A safety scanner hangs head down at each tail corner of a driverless truck, over a steel guard plate that shields it from below. Please design what holds the scanner above that plate. 600 a year.

Datum: the centre of the scanner's mounting face, which looks up. The scanner is 80 mm in diameter, its edge rounded by 3 mm, and weighs 0.65 kg. It has two M5 threads, 12 mm deep, 18 mm either side of the centre on a line that points to the truck's middle. The guard's upper face lies 85.7 mm below the datum. The scanner sees 270°; the blind quarter faces the truck's middle, and only there may anything cross its view. Expect jolts of 5 g. It has to come off the truck together with its guard.

Only the blind quarter is free, so the holder is a single post there with a flange reaching over the scanner. Laser-cut S235 with one bend does both jobs.

The strip is 36 mm wide. Its upright stands 42.5 mm from the scanner's centre, so it hides about 23° either side of the quarter's middle, well inside the 45° allowed. That leaves 2.5 mm beside the scanner, and the scanner's rounded edge clears the inside of the bend.

The upright runs straight down to the guard and is welded to it, which makes scanner, holder and guard one unit to take off. Two 5.5 mm holes in the flange take the M5 screws from above.

At 5 g the scanner pulls with 32 N about 45 mm from the upright. On 4.76 mm sheet that is roughly 11 MPa, so the thickness serves to keep the scan plane still.

The part in build123d (millimetres):

```python
"""Scanner holder. Stands on the guard behind a corner scanner, which hangs from its flange at z = 0.

Drawn upside down: from the datum, z points down to the guard and x to the truck's middle.
"""

from build123d import *

T5 = 4.76
T6 = 6.35
CLEAR = {3: 3.4, 4: 4.5, 5: 5.5, 6: 6.6, 8: 9, 10: 11, 12: 13.5, 16: 17.5}  # ISO 273 medium holes
X, Y, Z = Vector(1, 0, 0), Vector(0, 1, 0), Vector(0, 0, 1)
SIDES = (1, -1)
SCANNER_D = 80
SCANNER_SCREW = 18
SCANNER = (386, 86, 120)
SCANNER_GUARD_Z = 28


def outline(plane, points, holes=(), windows=()):
    """A sketch from corners (u, v) or (u, v, radius), less round holes (u, v, diameter) and windows."""
    with BuildSketch(plane) as sketch:
        for corners, mode in [(points, Mode.ADD), *[(w, Mode.SUBTRACT) for w in windows]]:
            with BuildSketch(mode=mode) as part:
                Polygon(*[p[:2] for p in corners], align=None)
                for p in corners:
                    if len(p) > 2 and p[2]:
                        fillet(part.vertices().sort_by_distance((p[0], p[1], 0))[0], p[2])
        for u, v, d in holes:
            with Locations((u, v)):
                Circle(d / 2, mode=Mode.SUBTRACT)
    return sketch.sketch


def along(y=0.0):
    """The plane of x and z; sketches on it are extruded toward +Y."""
    return Plane.XZ.offset(-y)


def at(point, way, x_dir=None):
    """The place whose z axis points along way."""
    way = Vector(way)
    return Location(Plane(origin=point, z_dir=way, x_dir=x_dir or (Y if abs(way.normalized().X) > 0.5 else X).cross(way).cross(way) * -1))


def rod(d, length, points, way=Z, mode=Mode.ADD):
    with Locations(*[at(p, way) for p in points]):
        Cylinder(d / 2, length, align=(Align.CENTER, Align.CENTER, Align.MIN), mode=mode)


def drill(d, depth, points, way):
    rod(d, depth, points, way, Mode.SUBTRACT)


def folded(plane, path, thickness, radius):
    """The section of a folded sheet: path is its outside face, which turns left at each corner."""
    points = [Vector(*p[:2]) for p in path]
    normals = [Z.cross((b - a).normalized()) for a, b in zip(points, points[1:])]
    mitres = [normals[0], *[(a + b) / (1 + a.dot(b)) for a, b in zip(normals, normals[1:])], normals[-1]]
    radii = [0, *[radius] * (len(points) - 2), 0]
    outer = [(p.X, p.Y, r and r + thickness) for p, r in zip(points, radii)]
    inner = [((p + m * thickness).X, (p + m * thickness).Y, r) for p, m, r in zip(points, mitres, radii)]
    return outline(plane, outer + inner[::-1])


back = SCANNER_D / 2 + 2.5 + T5
with BuildPart() as part:
    extrude(folded(along(-18), [(-30, -T5), (back, -T5), (back, SCANNER[2] - SCANNER_GUARD_Z - T6)], T5, T5), 36, dir=Y)
    drill(CLEAR[5], T5, [(s * SCANNER_SCREW, 0, 0) for s in SIDES], -Z)

result = part.part
```
